- The lower of two soft pads that hold a quadcopter's frame and keep the shaking of its motors from the sensors.
- Datum: centre of the pad, z = 0 on the plate that it lies on.
- Around it: four hexagonal posts, 5.5 mm across flats, at (±35, ±18), each with a flat facing the pad. They must locate it.
- Above it: the frame's nylon cross, whose underside is held at z = 6.5 after assembly. Two pegs, 7.5 mm across and 3 mm long, stand down from it at (0, ±12) and must not touch anything hard.
- The two pads together should give about 7 N/mm. The sprung stack weighs about 270 g.
- Motors turn at 31,000 rpm in hover, rotors at 3,600.
- Dry to damp air, 0 to 35 °C.
- Quantity: ten a year.

Soft polyurethane foam, about 8 kPa at 30% squeeze, comes in sheet, and a laser cuts the outline and holes without a tool. I choose 10 mm. Held at 6.5 mm it is squeezed by 35%, so it stays in contact when the frame lifts. The pegs end 3.5 mm above the plate, with their holes right through the pad, so they locate the cross without bridging the mount.

The body is 64.5 x 45 mm, which just fits between the posts' inner flats. Between the posts each side bulges by another 1.7 mm, and the ends of the bulge lie against the slanted flats. That locks the pad along y as well.

The stiffness is an estimate from the foam's grade. It has to be measured on the finished pair, since foam varies from sheet to sheet.

The model, in CadQuery:

```python
"""Lower pad. The two self-adhesive pads squeeze the cross and keep its shaking from the sensors. Polyurethane foam, 8 kPa at 30%: about 7 N/mm together, with 5.5 mm over the cross."""

import math
import cadquery as cq

CROSS_PEGS = ((0, 12), (0, -12))
CROSS_PEG_D = 7.5
POST_PITCH = (70, 36)
POST_AF = 5.5
PAD_SIZE = (POST_PITCH[0] - POST_AF, 45)
PAD_CORNER = 3
LOWER_PAD = 10
PAD_SHOULDER = 1.7  # lies against the posts' slanted flats


def pad_shoulder():
    """The root and the tip of the shoulder that fits the post at +x, +y."""
    root = (PAD_SIZE[0] / 2, POST_PITCH[1] / 2 - POST_AF / 2 * math.tan(math.radians(30)))
    return root, (root[0] + PAD_SHOULDER, root[1] - PAD_SHOULDER * math.tan(math.radians(30)))


def pad_body(height):
    """Fits between the four posts."""
    root, tip = pad_shoulder()
    shoulders = (
        cq.Workplane("XY")
        .polyline([(side * x, side * y) for side in (1, -1) for x, y in ((root[0], -root[1]), (tip[0], -tip[1]), tip, root)])
        .close()
        .extrude(height)
    )
    return (
        cq.Workplane("XY")
        .box(*PAD_SIZE, height, centered=(True, True, False))
        .edges("|Z")
        .fillet(PAD_CORNER)
        .union(shoulders)
    )


pad = (
    pad_body(LOWER_PAD)
    .faces(">Z")
    .workplane(origin=(0, 0, 0))
    .pushPoints(CROSS_PEGS)
    .hole(CROSS_PEG_D)
)

result = pad
```
